Behind a scrubbing robot trails a squeegee on an arm. The arm swings on an upright pin; this part holds that pin and tips up to lift everything. Measure from the pin's axis, at the face its foot bears on from below.

- Pin: foot 40 mm in diameter, drawn up by an M8 screw.
- Hinge: axis 50 mm ahead, 26 mm down, between hangers whose inner faces are 111.2 mm apart. Pressed-in bushes, 14 mm outside, have 5 mm flanges facing the hangers; leave 0.6 mm of play per side.
- Lifting actuator: pulls 60 mm behind the pin, at most 300 N, on two steel lugs. They are 38 mm long and span 21 mm over their outer faces.
- Spring posts: M6, 31 mm to each side, 15 mm ahead, hanging down.
- Swing stop: the arm's nose, 55.5 mm wide, lies 47 mm ahead and 6 to 14 mm down. It must stop at 25° each way.
- Backing into a wall: the hangers push the hinge rearwards with 800 N and down with 200 N.
- Wet, with detergent. 300 a year.

One bent sheet can be hinge, web and swing stop together, so I use 5 mm S235, laser-cut, folded into a U and painted.

The stop sets the width. At 25° the nose's corner lies 27.7 × cos 25° + 47 × sin 25° = 45 mm from the middle, so the legs' inner faces are 90 mm apart. Their outer faces, at 100 mm, leave 5.6 mm per side: flange plus play. The two 14 mm bores are reamed in line after bending, since a fold alone would not align them.

Behind the legs the web runs on as a tongue, 76 mm wide at the pin and tapering to 28 mm. The lugs are welded there, with about 5 mm beside them for the weld at the narrow end.

Backing into a wall bends the web most: 800 N × 26 mm + 200 N × 50 mm = 31 N m. Across the 9 mm pin hole 67 × 5 mm of steel remain: 111 MPa, against a yield of 235.

The model, in build123d:

```python
"""Gimbal."""

import math
from build123d import *

SIDE_T = 5
BUSH_D = 14
SQUEEGEE_LUG_Y = -210
GIMBAL_Y = -100
GIMBAL_Z = 100
GIMBAL_X = 45
GIMBAL_WEB = 126
SWING_Y = -150
ARM_Z = 88
GIMBAL_POST = (31, 15)


def shifted(line, by):
    """A line of (u, v, radius) moved to its right, with concentric corners."""
    p = [Vector(*row[:2]) for row in line]
    ways = [(b - a).normalized() for a, b in zip(p, p[1:])]
    rights, out = [Vector(v.Y, -v.X) for v in ways], []
    for k, q in enumerate(p):
        a, b = rights[max(k - 1, 0)], rights[min(k, len(ways) - 1)]
        q = q + (a + b) * (by / (1 + a.dot(b)))
        out.append((q.X, q.Y, line[k][2] + by * math.copysign(1, ways[k - 1].cross(ways[k]).Z) if 0 < k < len(ways) and line[k][2] else 0))
    return out


def rounded(line):
    """The straights and arcs of a line of (u, v, radius)."""
    p = [Vector(*row[:2]) for row in line]
    edges, at = [], p[0]
    for k in range(1, len(p) - 1):
        u, v = (p[k] - p[k - 1]).normalized(), (p[k + 1] - p[k]).normalized()
        run = max(line[k][2], 0) * math.tan(math.radians(u.get_angle(v)) / 2)
        edges.append(Edge.make_line(at, p[k] - u * run))
        at = p[k] + v * run
        if run:
            edges.append(Edge.make_tangent_arc(p[k] - u * run, u, at))
    return edges + [Edge.make_line(at, p[-1])]


def rod(at, d, start, end):
    """A cylinder along the z of a plane."""
    return Solid.make_cylinder(d / 2, end - start, at.offset(start))


def facing(way, x, y, z):
    """A plane at a point, with its z along "+x", "-y" and so on."""
    normal = {"x": Vector(1, 0, 0), "y": Vector(0, 1, 0), "z": Vector(0, 0, 1)}[way[1]] * (1 if way[0] == "+" else -1)
    return Plane((x, y, z), (0, 1, 0) if way[1] == "x" else (1, 0, 0), normal)


def bores(planes, d, start=-20, end=5):
    return [rod(at, d, start, end) for at in planes]


def strip(line, t):
    """The section of bent sheet that lies to the right of a line of (u, v, radius)."""
    a, b = rounded(line), rounded(shifted(line, t))
    return Face(Wire(a + b + [Edge.make_line(a[0] @ 0, b[0] @ 0), Edge.make_line(a[-1] @ 1, b[-1] @ 1)]))


def outline(*corners):
    """A flat face through corners (u, v) or (u, v, radius)."""
    rows = [(*c, 0)[:3] for c in corners]
    mid = ((rows[0][0] + rows[-1][0]) / 2, (rows[0][1] + rows[-1][1]) / 2, 0)
    face = Face(Wire(rounded([mid, *rows, mid]))).clean()
    return face if face.normal_at().Z > 0 else -face


def both(*half):
    """Corners on the right, and their mirror images on the left."""
    return [*half, *((-c[0], *c[1:]) for c in half[::-1])]


def pair(x, *rest):
    return [(x, *rest), (-x, *rest)]


pivot, low = (GIMBAL_Y - SWING_Y, GIMBAL_Z - GIMBAL_WEB), ARM_Z - 6 - GIMBAL_WEB
out = GIMBAL_X + SIDE_T
with BuildPart() as gimbal:
    with BuildSketch(Plane.XZ.offset(-10)):
        add(strip([(-out, -12), (-out, SIDE_T, 2 * SIDE_T), (out, SIDE_T, 2 * SIDE_T), (out, -12)], SIDE_T))
    extrude(amount=-40)
    with BuildSketch(Plane.YZ.offset(GIMBAL_X), Plane.YZ.offset(-out)):
        add(outline((10, -9), (10, low, 6), (pivot[0] + 16, low, 10), (pivot[0] + 16, -9, 8)))
    extrude(amount=SIDE_T)
    add(rod(facing("+x", 0, *pivot), BUSH_D, -out, out), mode=Mode.SUBTRACT)
    with BuildSketch():
        add(outline(*both((38, 12), (38, -16, 10), (14, SQUEEGEE_LUG_Y - SWING_Y - 24, 8))))
    extrude(amount=SIDE_T)
    add(bores([Plane.XY], 9) + bores([facing("+z", x, y, 0) for x, y in pair(*GIMBAL_POST)], 6.6), mode=Mode.SUBTRACT)

result = gimbal.part
```
